- Top skin of a lapping machine's cabinet. It covers a flat iron casting and keeps water and alumina slurry off it; it is rinsed every shift.
- Datum: the plates' axis, on the casting's top face.
- Casting: x = -911 to 1146 mm, y = ±756 mm, its two left corners cut at 45° from x = -448 to y = ±293 mm.
- Cover panels below: their faces lie 4 mm inside the casting's edge, their tops 31 mm below the datum.
- Catch basin: a wall 1322 mm across passes through on the axis. Its rim, 1402 mm across, lies on the skin and is bonded to it.
- Bridge: a round foot, 290 mm, at x = 895; a foot 100 x 280 mm with 10 mm corners at x = -775. Together they carry a lift of up to 11.3 kN and must stand on the casting itself.
- Valve stem: M20, at x = 792, y = 147.
- 40 a year.

Slurry and daily rinsing call for stainless 304, and the casting underneath gives the stiffness. So a 2 mm sheet is enough, laser-cut, folded and bonded down. No press tool is needed for 40 a year.

**Edges.** All six are folded down 18 mm. They hide the casting's upper edge with 2 mm of play all round. Their lower ends hang 15 mm above the panels and 6 mm outside their faces, so drips fall clear of the seam. The folds stop short of each other at the corners, and each can be bent on its own. That leaves the corners open, by 4 mm at the two right ones and 3 mm at the other four, and the flat sheet ends there flush with the casting, so water would run down the iron. Once the sheet is bonded down, each corner is therefore filled with polyurethane sealant, flush with the folds' outsides and down to their lower ends, and drips fall clear there too.

**Openings.** The feet of the bridge pass through with 1 mm of play all round. If they stood on the sheet, the lift would work on the bond under it, and the bridge would lose its firm seat. The gaps round the feet reach down to the iron, so they are filled with the same sealant once the feet are screwed down. The basin's opening is 1324 mm, and the basin's rim covers its edge by 39 mm. The valve's stem has a 21 mm hole, and the 0.5 mm round it is filled likewise as the valve goes in.

The sealant goes in on the machine, so the model below shows the sheet alone.

The part in CadQuery (millimetres):

```python
"""Deck. The origin is on the plates' axis, on the sheet's top face, 2 mm above the casting's."""

from math import cos, radians, sin, sqrt, tan

import cadquery as cq

DECK_Z_TOP = 0
DECK_T, DECK_EDGE = 2, 18
DECK_LEFT, DECK_RIGHT, DECK_HALF, DECK_CORNER = -915, 1150, 760, -450


def plan(inset):
    """The six corners of the cabinet; side k runs from corner k to the next."""
    slide, half = inset * tan(radians(22.5)), DECK_HALF - inset
    nose = DECK_HALF - (DECK_CORNER - DECK_LEFT) - slide
    return [(DECK_CORNER + slide, -half), (DECK_RIGHT - inset, -half), (DECK_RIGHT - inset, half),
            (DECK_CORNER + slide, half), (DECK_LEFT + inset, nose), (DECK_LEFT + inset, -nose)]


GUARD_D = 1316
BASIN_D = GUARD_D + 6
COLUMN_X = 895
COLUMN_FOOT = 290
BEAM_LEFT = -815
FEED_ANGLE = 125
THROTTLE_THREAD = 20
# on the deck behind the column, so that the feed is set while it runs
THROTTLE_AT = (COLUMN_X + 180 * cos(radians(FEED_ANGLE)), 180 * sin(radians(FEED_ANGLE)))
PILLAR_W = 80
PILLAR_FOOT = (100, 280)
PILLAR_X = BEAM_LEFT + PILLAR_W / 2


def flange(a, b, depth, t):
    """The folded edge along the side from a to b, bent with inside radius t."""
    run = cq.Vector(*a) - cq.Vector(*b)
    plane = cq.Plane(origin=(*b, DECK_Z_TOP), xDir=(-run.y, run.x, 0), normal=(run.x, run.y, 0))
    s = sqrt(0.5)
    return (
        cq.Workplane(plane)
        .workplane(offset=t / 2)
        .moveTo(0, 0)
        .threePointArc((2 * t * s, 2 * t * (s - 1)), (2 * t, -2 * t))
        .lineTo(2 * t, -depth)
        .lineTo(t, -depth)
        .lineTo(t, -2 * t)
        .threePointArc((t * s, t * s - 2 * t), (0, -t))
        .close()
        .extrude(run.Length - t)
    )


# A sheet with its face on z = 0 and every edge folded down; its open corners are filled with sealant on the machine
flat = plan(2 * DECK_T)
deck = (
    cq.Workplane("XY")
    .polyline(flat)
    .close()
    .extrude(-DECK_T)
    .moveTo(0, 0)
    .circle(BASIN_D / 2 + 1)
    .cutBlind(-DECK_T)
    .moveTo(COLUMN_X, 0)
    .circle(COLUMN_FOOT / 2 + 1)
    .cutBlind(-DECK_T)
    .moveTo(*THROTTLE_AT)
    .circle((THROTTLE_THREAD + 1) / 2)
    .cutBlind(-DECK_T)
)

pillar = (
    cq.Workplane("XY")
    .box(PILLAR_FOOT[0] + 2, PILLAR_FOOT[1] + 2, 4 * DECK_T)
    .edges("|Z")
    .fillet(11)
    .translate((PILLAR_X, 0, 0))
)
deck = deck.cut(pillar)

for a, b in zip(flat, [*flat[1:], flat[0]]):
    deck = deck.union(flange(a, b, DECK_EDGE, DECK_T))

result = deck
```
